This part joins a servo motor, a strain wave reducer and the cast outer arm of a robot, at the elbow. Motor and reducer are built onto it at the bench, and the whole is lowered into the arm, reducer first.

Heights are from the reducer's mounting face, up toward the motor.
- Reducer: Ø110 outside, centred in its Ø90 bore, twelve M4 screws from below on a 102 circle. Its own O-ring seals on this part at Ø92 to 95.
- Motor: face at +20, spigot Ø70 × 3, four M6 screws on a 90 circle, body 80 square with corners cut to Ø106. Grease must not pass its face.
- Arm: bore Ø112, top face at +12, clear room Ø135 above that.
- Loads: 127 N m of torque, 258 N m of tilting.
- 400 a year.

Motor shaft and reducer must share one axis, so the Ø89.98 pilot, the Ø111.85 spigot and the Ø70 motor bore are all turned in one chucking, from a slug of 6061.

The spigot is wider than the reducer, which lets the finished unit drop through the arm's bore. It is 12 mm deep, and an 8 mm rim of Ø134 rests on the arm. Together they give the 20 mm between motor and reducer.

Eight M5 screws on a 122 circle hold the rim. There their heads lie almost 4 mm outside the circle of the motor's corners, so a key reaches them from above. Tilting loads the worst one with 4 × 258/(8 × 0.122), about 1.1 kN.

The twelve M4 threads enter from below and the four M6 from above, all blind, so no grease creeps along a screw. A groove 2 wide and 1.15 deep in the motor's face takes a 74 × 1.5 O-ring.

The model, in CadQuery:

```python
"""Elbow flange."""

import math
import cadquery as cq

FIT = 0.02
FLANGE_PLAY, LEAD_IN = 0.15, 0.5  # a whole drive's play in its casting, which calibration takes up
PITCH = {3: 0.5, 4: 0.7, 5: 0.8, 6: 1, 8: 1.25, 12: 1.75}
TAP_DRILL = {3: 2.5, 4: 3.3, 5: 4.2, 6: 5, 8: 6.8, 12: 10.2}
CLEAR = {3: 3.4, 4: 4.5, 5: 5.5, 6: 6.6, 12: 13}
DRILL_POINT = 140
J2_BORE, J2_FLANGE_D, J2_FLANGE_PCD, J2_FLANGE_T, J2_FLANGE_SPIGOT = 112, 134, 122, 8, 12
MOTOR_THREAD = 10
J2_RING_THREAD = 11
MOTOR_80 = dict(side=80, corner=106, spigot=70, pcd=90, screw=6, ear=8, shaft=19, shaft_l=40, key=6, key_l=25, stator_bore=44)
REDUCER_25 = dict(ratio=50, od=110, pcd=102, screw=4, ring=21, race=90, spline=85, spline_pcd=77, cup=62, height=36, teeth=14, shaft_end=20, o_rings=(92, 66))
REDUCER_SCREWS = 12
HAT_PILOT = 3
O_RING_CORD = 1.5
O_RING_GROOVE = 1.15
MOTOR_O_RING = 74
O_RING_WIDTH = 2


def slope(angle):
    return math.tan(math.radians(angle))


def turned(profile):
    """Revolves (radius, z) points about an upright axis."""
    return cq.Workplane("XZ").polyline(profile).close().revolve(360, (0, 0, 0), (0, 1, 0))


def o_ring_groove(ring, face, floor):
    """Squeezes its ring by 23%, which fills 77% of it."""
    inside = (ring + O_RING_CORD - O_RING_WIDTH) / 2
    return cq.Workplane("XY", origin=(0, 0, floor)).circle(inside + O_RING_WIDTH).circle(inside).extrude(face - floor)


def drill_depth(size, depth):
    """How deep the tap drill's full diameter goes under a thread."""
    return depth + 3 * PITCH[size]


def hole_shape(d, depth, thread, thread_depth, point=DRILL_POINT):
    """A drilled hole from z = 0 downward, with its point and its thread."""
    return turned([
        (0, 0),
        (thread / 2, 0),
        (thread / 2, -thread_depth),
        (d / 2, -thread_depth),
        (d / 2, -depth),
        (0, -depth - d / 2 / slope(point / 2)),
    ])


def tapped(size, depth, places):
    """Blind tapped holes into the faces at these places."""
    shape = hole_shape(TAP_DRILL[size], drill_depth(size, depth), size, depth).val()
    return places.eachpoint(lambda place: shape.moved(place), useLocalCoordinates=True)


def chamfered(points, at):
    """A profile with a lead-in at the corners of these numbers."""
    out = []
    for k, point in enumerate(points):
        for other in (points[k - 1], points[(k + 1) % len(points)]) if k in at else (None,):
            f = LEAD_IN / math.dist(point, other) if other else 0
            out.append(tuple(p + (o - p) * f for p, o in zip(point, other or point)))
    return out


def elbow_flange_profile():
    """z = 0 is the reducer's face."""
    hole, spigot, pilot = MOTOR_80["spigot"] / 2, (J2_BORE - FLANGE_PLAY) / 2, (REDUCER_25["race"] - FIT) / 2
    top, outside = J2_FLANGE_SPIGOT + J2_FLANGE_T, J2_FLANGE_D / 2
    return chamfered([(hole, -HAT_PILOT), (pilot, -HAT_PILOT), (pilot, 0), (spigot, 0), (spigot, J2_FLANGE_SPIGOT), (outside, J2_FLANGE_SPIGOT), (outside, top), (hole, top)], (0, 1, 3, 5, 6, 7))


top = J2_FLANGE_SPIGOT + J2_FLANGE_T
flange_screws = (
    cq.Workplane("XY", origin=(0, 0, J2_FLANGE_SPIGOT))
    .polarArray(J2_FLANGE_PCD / 2, 22.5, 360, 8)
    .circle(CLEAR[5] / 2)
    .extrude(J2_FLANGE_T)
)
motor_screws = cq.Workplane("XY", origin=(0, 0, top)).polarArray(MOTOR_80["pcd"] / 2, 45, 360, 4)
ring_screws = (
    cq.Workplane(cq.Plane(origin=(0, 0, 0), xDir=(1, 0, 0), normal=(0, 0, -1)))
    .polarArray(REDUCER_25["pcd"] / 2, 0, 360, REDUCER_SCREWS)
)

result = (
    turned(elbow_flange_profile())
    .cut(flange_screws)
    .cut(tapped(MOTOR_80["screw"], MOTOR_THREAD, motor_screws))
    .cut(o_ring_groove(MOTOR_O_RING, top, top - O_RING_GROOVE))
    .cut(tapped(REDUCER_25["screw"], J2_RING_THREAD, ring_screws))
)
```
